In the robot's telescopic arm, one sliding pad at each end of the guide has to be pressed against the other tube, so that the arm neither rattles nor jams where a tube is bowed or oval. Design the spring behind that pad.

The pad is 30 mm long and 16 wide. It floats on two 3 mm pins, 10 mm to either side of its middle, and these pass through the spring as well. Between the pad and its flat backing there is normally 1.1 mm. The gap can close by up to 0.5 mm. At 1.1 mm the force should be about 75 N, and not much over 120 N with the gap closed. Damp gets in. Two per robot: 120 a year.

A coil spring won't fit in 1.1 mm, but a shallow leaf will. It is cut by laser from 0.6 mm strip of 301 stainless and pressed to a bow in a form tool. Fitted, it bows by 0.5 mm, which with its thickness fills the 1.1 mm. Pressed flat it gives exactly the 0.5 mm asked for.

The leaf is 30 mm long and 15 wide. It is pressed to a free bow of 1.3 mm, so fitting bends it by 0.8. As a beam on its ends, that gives 48 × 190,000 × 0.27 × 0.8 / 30³ = 73 N, and about 119 N when flat.

The sum holds down to flat only if the leaf is bent most in the middle, to a radius of 58 mm that eases off to straight at the ends. Rolled to one radius, it would lie flat in the middle at about 79 N. From there the contact would spread outward and shorten the spring: 120 N would be passed after 0.3 mm, and with 0.05 mm left it would press with some 230 N. Hence the form tool.

Flat, the stress in the middle is about 990 MPa, so the strip must have a spring temper that yields above that. The 3.4 mm holes for the pins lie 10 mm off the middle, where the bending is only a third as high.

The part in OpenSCAD (millimetres):

```openscad
// Pad leaf, drawn as fitted: a plain arc with a bow of 0.5. It is made with a free bow of 1.3, bent most in the middle.

$fn = 96;

CLEARANCE = 3.4;  // M3
PAD_L = 30;
PAD_W = 16;
PAD_SPAN = 20;
LEAF_T = 0.6;
LEAF_BOW = 0.5;
STEPS = 48;  // facets along the arc
eps = 0.01;

PAD_HOLES = [[-PAD_SPAN / 2, 0], [PAD_SPAN / 2, 0]];

// Inside radius and angle of the pad's leaf.
radius = (pow(PAD_L / 2, 2) + pow(LEAF_BOW, 2)) / (2 * LEAF_BOW);
angle = 2 * asin(PAD_L / 2 / radius);

function polar(radius, angle) = [radius * cos(angle), radius * sin(angle)];

function arc(radius, from, to) =
    [for (i = [0:STEPS]) polar(radius, from + (to - from) * i / STEPS)];

module leaf_profile() {
    translate([0, LEAF_BOW - radius])
        polygon(concat(
            arc(radius + LEAF_T, 90 - angle / 2, 90 + angle / 2),
            arc(radius, 90 + angle / 2, 90 - angle / 2)
        ));
}

module leaf() {
    difference() {
        rotate([90, 0, 0])
            linear_extrude(height = PAD_W - 1, center = true)
                leaf_profile();
        for (p = PAD_HOLES)
            translate([p[0], p[1], -eps])
                cylinder(d = CLEARANCE, h = LEAF_BOW + LEAF_T + 2 * eps);
    }
}

leaf();
```
